Each end of a small robot has a panel with two round devices and a green signal between them. Design the front plate that frames them and holds the lamp board.

Datum: the flat outer face of the robot's end wall, at the panel's centre; y up.
- The wall is 3 mm thick. It has 22.5 mm holes at x = ±36 and a 40 x 32 mm opening in the middle.
- The devices are M22 sensors or push buttons with 24 mm heads, tightened by nuts inside the wall.
- The lamp board lies 10 mm behind the datum and has 3.2 mm holes at x = ±14, y = -6. This plate must carry it.
- A separate lens will fill whatever light openings you choose.
- The flat area around the centre is 200 x 54 mm.
- No screws should show, and the plate gets knocked by parcels and hands.
- 4,000 a year; both ends take the same plate.

No visible screws means that the devices have to hold the plate: their heads and nuts clamp it to the wall. The 22.3 mm holes leave the 24 mm heads a narrow ring to press on all round.

The plate is moulded in ABS, 114 x 42 mm with fully round ends and 2.5 mm thick. That leaves about 10 mm of material round each hole. The front edge is rounded to 1.5 mm, so that knocks slide off, and the rim has 2° of draft.

Between the devices, two mirrored hook-shaped slots, 4.4 mm wide, show the light.

Two bosses on the back, 6 mm across and 10 mm long, reach through the wall's opening to the lamp board. Their pilot holes take small tapping screws from behind and stop 0.5 mm short of the plate, so the front stays whole. The bosses taper slightly toward their tips to leave the mould.

The part in CadQuery (millimetres):

```python
"""Bezel."""

import cadquery as cq

PILOT_D = 2.3
BEZEL_L = 114
BEZEL_H = 42
BEZEL_T = 2.5
EYE_X = 36
EYE_D = 22
BAR = [(2.8, -12), (7.2, -12), (7.2, 7.6), (11.5, 7.6), (11.5, 6), (14.5, 6), (14.5, 12), (2.8, 12)]  # one hooked light bar
LAMP_BOSSES, LAMP_BOSS_D, LAMP_BOSS_L = [(-14, -6), (14, -6)], 6, 10


def turned(*corners):
    """A body of revolution about z, from corners (r, z)."""
    return cq.Workplane("XZ").polyline(corners).close().revolve(360, (0, 0, 0), (0, 1, 0))


def light_bars():
    profile = cq.Sketch().polygon(BAR + BAR[:1]).vertices().fillet(0.6)
    bar = cq.Workplane("XY").placeSketch(profile).extrude(BEZEL_T)
    return [bar.mirror("YZ"), bar]


def bezel_plate():
    return (
        cq.Workplane("XY")
        .slot2D(BEZEL_L, BEZEL_H)
        .extrude(BEZEL_T, taper=2)
        .faces(">Z")
        .edges()
        .fillet(1.5)
    )


eyes = cq.Workplane("XY").pushPoints([(-EYE_X, 0), (EYE_X, 0)]).circle((EYE_D + 0.3) / 2).extrude(BEZEL_T)
bezel = bezel_plate().cut(eyes)
for bar in light_bars():
    bezel = bezel.cut(bar)

r = LAMP_BOSS_D / 2
boss = turned((0, 0), (r, 0), (r - 0.15, -LAMP_BOSS_L), (PILOT_D / 2 + 0.3, -LAMP_BOSS_L), (PILOT_D / 2 + 0.05, 0.4 - LAMP_BOSS_L), (PILOT_D / 2 - 0.05, -0.5), (0, -0.5))
for x, y in LAMP_BOSSES:
    bezel = bezel.union(boss.translate((x, y, 0)))

result = bezel
```
